Two small wheels pull a 550 g floor robot over tile, laminate and wood. They share a solid axle, and their carrier often pivots on the spot, so the tyres also skid along their tread, one forward and one back. Design the tyre.

- The axle runs 11.0 mm above the floor.
- Wheel rim: 17.0 mm across and 4.0 wide. A ridge round its middle stands 0.4 mm proud, 1.6 wide at its foot and 0.9 at its crest.
- The wheel turns in a slot 5.0 mm wide.
- Load 1.35 N on each wheel; pull up to 0.8 N, with a friction of about 0.6 wanted.
- It must stay on without glue, and leave no marks on floors.
- 400,000 a year.

Grip decides here, since 0.8 N of pull from 1.35 N of load needs a soft surface. TPE gives that and runs on the same kind of press as the plastic parts, with no curing.

The outside is 22 mm, set by the axle's height. The width equals the rim's 4 mm and leaves 0.5 mm to each side of the slot. Rounded edges of 0.9 mm leave a flat tread of 2.2 mm.

The bore is 16.6 mm, 0.4 under the rim, so the tyre sits stretched by 2.4 % and grips without glue. Stretch alone might let it creep off as the tyres skid and take the side push of turns and knocks, so a groove inside takes the rim's ridge. It is only 0.4 mm deep, and the soft tyre strips off a plain core. The mould parts at the crown.

CAD program (CadQuery, mm):

```python
"""Tyre."""

import cadquery as cq

TYRE_GRIP = 0.4
WHEEL_R = 11.0
WHEEL_W = 4.0
WHEEL_RIM_R = 8.5


def make_tyre():
    half, seat = WHEEL_W / 2, WHEEL_RIM_R - TYRE_GRIP / 2
    side = [(seat + 0.4, 0.45), (seat, 0.8), (seat, half), (WHEEL_R, half)]
    return (
        cq.Workplane("XZ")
        .polyline(side + [(r, -z) for r, z in reversed(side)])
        .close()
        .revolve(360, (0, 0, 0), (0, 1, 0))
        .edges(cq.selectors.RadiusNthSelector(-1))
        .fillet(0.9)
    )


result = make_tyre()
```
